Hose holders are strapped round a robot's anodised upper arm, a smooth tube 86 mm across. Each strap consists of two metal halves 18 mm wide, which close to an inside diameter of 90 mm. On one side their ends bend outward to grip the holder; those bends leave the round 9.6° to either side of the holder's centre line. Something has to fill the space between strap and tube, so that the strap neither scratches the tube nor creeps along or round it as the arm swings a hose loop of about 0.1 kg. It must stay in place while the halves are being closed, and stand dust and oily polishing paste. There are two such straps on an arm, which makes 8,000 a year.

Rubber both protects the tube and grips it, and NBR stands the oily paste. The liner is moulded as an open ring, so it can be wound round the tube at any place without coming over the end.

The gap between tube and strap is 2 mm. The liner is 2.4 mm thick between its lips, so the closed strap squeezes it by about a sixth, and friction holds the strap both along and round the tube.

It is 23 mm wide. A lip 0.8 mm high on each side leaves an 18 mm bed for the strap, which keeps the halves in place during fitting and stops them from walking off the rubber later.

The ring is open over 22°, 11° to each side of the holder. Its ends thus stop just short of the strap's bends at 9.6°, and no rubber is pinched there.

CAD program (FreeCAD, mm):

```python
"""Upper liner."""

import FreeCAD as App
import Part
from FreeCAD import Vector

SQUEEZE = 0.2  # of the rubber, once against the tube and once against the strap
LEAD = 0.5  # lead-in chamfer
UPPER_R = 43
STRAP_W = 18
LINER_T = 2
LINER_W = 23
LINER_OPEN = 22

r = UPPER_R

bed, lip, edge = r + LINER_T + SQUEEZE, r + LINER_T + 1, STRAP_W / 2
half = [
    (bed, edge),
    (lip, edge),
    (lip, LINER_W / 2 - LEAD),
    (lip - LEAD, LINER_W / 2),
    (r - SQUEEZE, LINER_W / 2),
]
points = [Vector(x, 0, -z) for x, z in half] + [Vector(x, 0, z) for x, z in half[::-1]]
profile = Part.Face(Part.makePolygon(points + points[:1]))
profile.rotate(Vector(0, 0, 0), Vector(0, 0, 1), LINER_OPEN / 2)
part = profile.revolve(Vector(0, 0, 0), Vector(0, 0, 1), 360 - LINER_OPEN)

result = part
Part.show(result)
```
